This part reaches round the rim of each upright wafer as a carriage passes, and holds a light beam that the rim interrupts. Datum: the edge of the bracket that carries it, and the height of the wafers' centres, in mm.

Wafers are 200 in diameter and 0.725 thick, and their rims come to 11 from the bracket's edge. Keep at least 0.5 clear of them. The bracket is 9 thick, and the beam lies in its middle plane. Two M2.5 x 10 screws come through it at heights +21 and -21, with 3.5 of thread left for you.

An emitter and a receiver, each 3 in diameter and 4.5 long, face each other from above and below. They are glued in and then covered by small caps with one M3 screw each. The emitter's two 0.7 leads must get from bottom to top, out of the wafers' way. Someone may knock the lower end with 100 N. Black, for cleanroom use; 60 a year.

Where the beam sits decides everything. Its 1 mm pinholes are 12.5 mm from the bracket, so a rim at 11 mm passes the beam's inner edge by 1 mm. A centred wafer covers 83% of the hole, enough for a clear signal.

The body is 15 mm deep, 73.4 tall and 9 thick, with a hollow of 46 mm radius between two horns. The horns' corners clear the wafer by 0.9 mm. At the waist only 3 mm of metal is left, and about half that at the lead groove, but the bracket's edge backs it. The screws sit at ±21 mm, where the body is 8 mm deep and has room for threads 4.5 mm deep.

I mill it from 6061-T6, because horns this slim need metal, and anodise it black. Each horn has a seat of 3.1 mm, 5.5 deep, behind its pinhole, and an M3 thread for the cap. The emitter's leads run up a 1.5 mm groove in the back, shut in by the bracket. Edges by the wafer are rounded by 1.5 mm.

The part in FreeCAD (millimetres):

```python
"""Wafer guard. The bracket's edge is at x = -31, with the wafers toward -x; the height of their centres is z = 0."""

import FreeCAD as App
import Part
from FreeCAD import Vector

CHEEK_T = 9
CHEEK_R = 1.5
GUARD_SEAM = -31
GUARD_NOSE, GUARD_HALF, GUARD_R, HOLLOW_R, WAIST = -46, 36.7, 4, 46, -34
GUARD_SCREWS = (-21, 21)
END_CAP_SCREW = -39
PINHOLE_X, PINHOLE = -43.5, 1  # a beam crosses the hollow from horn to horn, and each wafer's rim cuts it
SENSOR_SEAT = (3.1, 5.5)
GUARD_GROOVE = 1.5
GUARD_GROOVE_Y = 7.25
PITCH = {2: 0.4, 2.5: 0.45, 3: 0.5, 4: 0.7, 5: 0.8, 6: 1}


def holes(part, places, way, d, depth, pointed=False):
    """Cuts holes from the places along a direction; a pointed one ends in the drill's cone."""
    for place in places:
        part = part.cut(Part.makeCylinder(d / 2, depth, place, way))
        if pointed:
            part = part.cut(Part.makeCone(d / 2, 0, 0.3 * d, place + way * depth, way))
    return part


X = Vector(1, 0, 0)
Z = Vector(0, 0, 1)

# the hollow's half circle, closed by straight lines well outside the guard
hollow_x = WAIST - HOLLOW_R
top, bottom = Vector(hollow_x, 0, HOLLOW_R), Vector(hollow_x, 0, -HOLLOW_R)
arc = Part.Arc(top, Vector(WAIST, 0, 0), bottom).toShape()
sides = Part.makePolygon([
    bottom,
    Vector(hollow_x, 0, -1.5 * HOLLOW_R),
    Vector(0, 0, -1.5 * HOLLOW_R),
    Vector(0, 0, 1.5 * HOLLOW_R),
    Vector(hollow_x, 0, 1.5 * HOLLOW_R),
    top,
])
guard = Part.Face(Part.Wire([arc] + sides.Edges)).extrude(Vector(0, CHEEK_T, 0))
guard = guard.makeFillet(CHEEK_R, [e for e in guard.Edges if isinstance(e.Curve, Part.Circle)])

# the guard from above, with its nose rounded
nose = Part.makeBox(GUARD_SEAM - GUARD_NOSE, CHEEK_T, 2 * GUARD_HALF, Vector(GUARD_NOSE, 0, -GUARD_HALF))
nose = nose.makeFillet(GUARD_R, [
    e for e in nose.Edges
    if abs(e.CenterOfMass.x - GUARD_NOSE) < 0.01 and abs(e.CenterOfMass.z) < 0.01
])
guard = guard.common(nose)

guard = holes(guard, [Vector(GUARD_SEAM, CHEEK_T / 2, z) for z in GUARD_SCREWS], X * -1, 2.5, 4.5)
for end in (-1, 1):
    screw = Vector(END_CAP_SCREW, CHEEK_T / 2, end * GUARD_HALF)
    pinhole = Vector(PINHOLE_X, CHEEK_T / 2, end * GUARD_HALF)
    guard = holes(guard, [screw], Z * -end, 3, 7)
    guard = holes(guard, [screw], Z * -end, 3 - PITCH[3], 8.5)
    guard = holes(guard, [pinhole], Z * -end, *SENSOR_SEAT, pointed=True)
    guard = holes(guard, [pinhole], Z * -end, PINHOLE, GUARD_HALF)
guard = guard.cut(Part.makeBox(
    2 * GUARD_GROOVE, GUARD_GROOVE, 2 * GUARD_HALF,
    Vector(GUARD_SEAM - GUARD_GROOVE, GUARD_GROOVE_Y - GUARD_GROOVE / 2, -GUARD_HALF),
))

result = guard.removeSplitter()
Part.show(result)
```
